- Holds an infrared sensor that watches the floor ahead of a mobile robot for stair edges.
- Stands on a level steel shelf 237 mm above the floor, on two M3 screws in line with the view, 15 and 23 mm behind a datum point on the shelf's top.
- Sensor: M12 × 1 barrel, 30 mm long, front flange 16 mm across, nut 17 mm across flats and 4 mm thick; 8 g in all.
- The line of sight dips 34 degrees. The flange's seat is 11 to 12 mm ahead of that point and 16 mm above the shelf.
- The aim must survive knocks and door sills.
- Three per robot, 600 a year; indoors, with some disinfectant in the air.

Only the angle really matters here. From 253 mm up, one degree of error moves the spot on the floor by 253 × 0.0175/sin² 34° = 14 mm. A single bend in 2 mm steel sets that angle with nothing to adjust: the leg leans forward 34 degrees from upright, so a sensor clamped square to it looks 34 degrees down.

The blank is laser cut, bent and zinc plated. The sensor's 12.5 mm hole is 19 mm up the leg, which keeps the nut's corners (9.8 mm from its centre) clear of the bend. The leg is 30 mm long and 22 mm wide, so the nut bears fully. The 28 mm foot reaches back under both screws, which pass 3.4 mm holes.

CAD program (build123d, mm):

```python
"""Cliff bracket. Its leg leans forward, and so sets the sensor's dip."""

from build123d import *

CLEAR = {3: 3.4, 4: 4.5, 5: 5.5, 6: 6.6, 8: 9}  # clearance holes, ISO 273 medium
CLIFF_DIP = 34
CLIFF_BRACKET_W, CLIFF_FOOT, CLIFF_LEG, CLIFF_UP, CLIFF_SCREW_XS = 22, 28, 30, 19, (-15, -23)
SHEET_T = 2
PORT_HOLE = 12.5


def folded(points, thickness, radius):
    """The section of a bent sheet whose middle follows the points."""
    with BuildSketch() as section:
        with BuildLine():
            FilletPolyline(*points, radius=radius + thickness / 2)
        trace(line_width=thickness)
    return section.sketch


def drill_through(holes, plane=Plane.XY):
    """Cuts holes, given as {diameter: points}, through the part that is being built."""
    for d, points in holes.items():
        if points:
            with Locations(*[plane.location * Pos(*point) for point in points]):
                Hole(d / 2)


CLIFF_KNEE = Pos(0, 0, SHEET_T / 2) * Rot(0, CLIFF_DIP, 0)  # z runs up the bracket's leg
CLIFF_SEAT = CLIFF_KNEE * Pos(SHEET_T / 2, 0, CLIFF_UP) * Rot(0, 90, 0)  # z is the line of sight

tip = (CLIFF_KNEE * Pos(0, 0, CLIFF_LEG)).position
with BuildPart() as bracket:
    with BuildSketch(Plane.XZ):
        add(folded([(-CLIFF_FOOT, SHEET_T / 2), (0, SHEET_T / 2), (tip.X, tip.Z)], SHEET_T, SHEET_T))
    extrude(amount=CLIFF_BRACKET_W / 2, both=True)
    with Locations(CLIFF_SEAT):
        Hole(PORT_HOLE / 2, SHEET_T)
    drill_through({CLEAR[3]: [(x, 0) for x in CLIFF_SCREW_XS]})

result = bracket.part
```
